The electronics tub of a small outdoor rover is closed by a flat printed lid, which is opened for service. Something has to seal the joint.

- Groove in the tub's rim: 2.4 wide and 1.4 deep.
- Groove's centreline: a rectangle of 84.25 x 168 with corners of R3.5.
- The lid comes to rest on the rim itself and is held by six M4 screws, up to 140 apart, so the closing force must stay low.
- The screws lie inside the loop and have their own seals.
- Keep out dust and rain; air up to 25 °C outside, about 50 °C inside.
- 200 a year.

With few screws and a printed lid, the seal has to be soft. Closed-cell EPDM foam closes under little force and takes up small errors in both prints.

The strip is 1.8 wide and 2 thick. When the lid meets the rim it is squeezed to 1.4, or by 30%. Its section is 3.6 mm² and the groove's is only 3.36 mm², so solid rubber of this size could not close; foam gives up the difference in its cells. The 0.3 of play on each side lets it drop in by hand.

It is cut by laser as one closed loop from 2 thick sheet. There is no butt joint to leak, and no tool is needed for 200 a year. The corners follow the groove.

The model, in OpenSCAD:

```openscad
// Box gasket. Closed-cell foam; the lid squeezes it into its groove by 30%.

$fn = 96;

SEAM_X = -73;
RIM_W = 5;
SHELF_X = 16;
FRONT_WALL = 4.5;
PLATE_IN = 86;
GASKET_W = 1.8;
GASKET_T = 2;

// A strip that follows the middle of a box's rim.
module band(width) {
    difference() {
        box_plan(RIM_W / 2 - width / 2);
        box_plan(RIM_W / 2 + width / 2);
    }
}

module box_plan(inset) {
    x0 = SEAM_X + inset - (RIM_W - FRONT_WALL) / 2;
    x1 = SHELF_X - inset;
    y = PLATE_IN + 0.5 - inset;
    r = 6 - inset;
    offset(r = r)
        translate([x0 + r, -y + r])
            square([x1 - x0 - 2 * r, 2 * (y - r)]);
}

linear_extrude(height = GASKET_T)
    band(GASKET_W);
```
